Below the padlock flap on a circuit breaker's nose there is a shallow recess. A blank fills it flush and stays in for the breaker's life. Heights are from the nose's middle, in mm.

- The nose's front is an arc of radius 128 about a horizontal axis at mid-height.
- Recess: 15.9 wide, 1.1 deep, open at the nose's lower edge, height −22.3. The nose's edge there is rounded to radius 0.9. The flap's lower edge is at −5 and must swing freely.
- Two openings, centred at height −15.5, pass through the wall. Each is 3.5 high and 1.8 wide, with outer faces 13.4 apart. The wall ends 5.4 behind the front surface there.
- Behind the opening nearer the handle, the flap's tail sweeps past, 1.5 in from the outer face.
- It must not come out by hand, since the openings lead to live parts.
- Flame-retardant; air −30 to 70 °C.
- 100,000 pieces a year, pressed in from the front.

Since the blank is never taken out, its barbs can have square backs. The rest follows the recess: a curved skin 1.1 mm thick and 15.4 mm wide, flush with the nose, ending 0.5 mm short of the flap. Its lower front edge is rounded to 0.9 mm, as the nose's is; a square corner would stand out about 0.25 mm.

Two arms, 3 mm wide, go through the openings, and their barbs catch behind the wall with 0.2 mm to spare. The arms are 1.2 mm thick. On the handle's side that leaves 0.25 mm to the flap's sweeping tail, so a thicker arm would soon rub.

The arms are short, about 4.5 mm from skin to barb, and bend 0.37 mm on the way in. The strain is 1.5 × 1.2 × 0.37 / 4.5² = 3.3 %. Polycarbonate takes that once, at assembly, if the arm's root is rounded; a glass-filled plastic would be likely to crack. A sharp root can double the strain there and crack the arm, so each root has a radius of 0.5 mm on its outer side, which is the one stretched. The radius needs room in the wall: the cover's designer is asked for a 0.5 mm bevel along the outer front edge of each opening. Without it the radius would hold the blank about 0.25 mm out, and the barbs, with 0.2 mm to spare, wouldn't catch. The flame-retardant grade is injection moulded, parted along the curved back, with a slide behind each barb.

The part in build123d (millimetres):

```python
"""Front blank.

x runs to the right from the breaker's middle, y up from the nose's middle, z forward from the case's back.
The nose's front is at z = 79.5.
"""

from build123d import *

SIDE = Plane.ZY
PLAY = 0.2
BOTH = (1, -1)
WIDTH = 81
CROWN = 79.5
CROWN_R = 128
NOSE = 45  # DIN 43880
SLOT_FLOOR = 71
SKIN = 1.1  # the blank's thickness and the recess's depth
FLAP_X = 27
FLAP_W = 15.4
BLANK_TOP, BLANK_HOOK_Y, BLANK_GAP, BLANK_CATCH = -5.5, -15.5, 13.4, 73.2


def span(size, middle=0):
    return middle - size / 2, middle + size / 2


def oblong(a, b, *radius):
    return [(a[0], b[0], *radius), (a[1], b[0], *radius), (a[1], b[1], *radius), (a[0], b[1], *radius)]


def side(x):
    return SIDE.offset(-x)


def outline(plane, points):
    with BuildSketch(plane) as sketch:
        Polygon(*[tuple(p)[:2] for p in points], align=None)
        for a, b, radius in (p for p in points if len(p) == 3):
            fillet(sketch.vertices().sort_by_distance((a, b, 0))[0], radius)
    return sketch.sketch


def prism(points, x, mode=Mode.ADD):
    """A side profile from x[0] to x[1]."""
    extrude(outline(side(min(x)), points), abs(x[1] - x[0]), dir=(1, 0, 0), mode=mode)


def slab(x, y, z, mode=Mode.ADD):
    prism(oblong(z, y), x, mode)


def rod(centre, d, x, mode=Mode.ADD):
    """A round along x."""
    with Locations((sum(x) / 2, Vector(centre).Y, Vector(centre).X)):
        Cylinder(d / 2, abs(x[1] - x[0]), rotation=(0, 90, 0), mode=mode)


def crown(inset, mode=Mode.INTERSECT):
    """Trims to the nose's curved front, or to a surface so far under it."""
    rod((CROWN - CROWN_R, 0), 2 * (CROWN_R - inset), span(2 * WIDTH), mode)


def hook(root, catch, face, out, back=0, thick=1.2, barb=0.35):
    """Outline (along, across) of a snap arm whose barb stands over the face of its opening. With a sloped back it can be prised out."""
    way, skin = 1 if catch > root else -1, face - 0.05 * out
    crest, tip = catch + way * back, catch + way * (back + 1)
    return [(root, skin), (catch, skin), (crest, face + barb * out), (tip, skin - 0.1 * out), (tip, skin - thick * out), (root, skin - thick * out)]


x = span(FLAP_W, FLAP_X)
y = (-NOSE / 2 + 0.3, BLANK_TOP)
gap = BLANK_GAP
hook_y = BLANK_HOOK_Y
catch = BLANK_CATCH

middle = sum(x) / 2
with BuildPart() as plate:
    slab(x, y, (SLOT_FLOOR, CROWN + 1))
    crown(SKIN, Mode.SUBTRACT)
    for out in BOTH:
        extrude(outline(Plane.ZX.offset(hook_y), hook(CROWN, catch - PLAY, middle + out * gap / 2, out)), 1.5, both=True)
    crown(0)
    for out in BOTH:  # rounds the arms' roots on the side stretched at assembly; the openings need a 0.5 bevel to suit
        fillet(plate.edges().sort_by_distance((middle + out * (gap / 2 - 0.05), hook_y, CROWN - 2))[0], 0.5)
    fillet(plate.edges().sort_by_distance((middle, y[0], CROWN))[0], 0.9)  # follows the nose's lower edge

result = plate.part
```
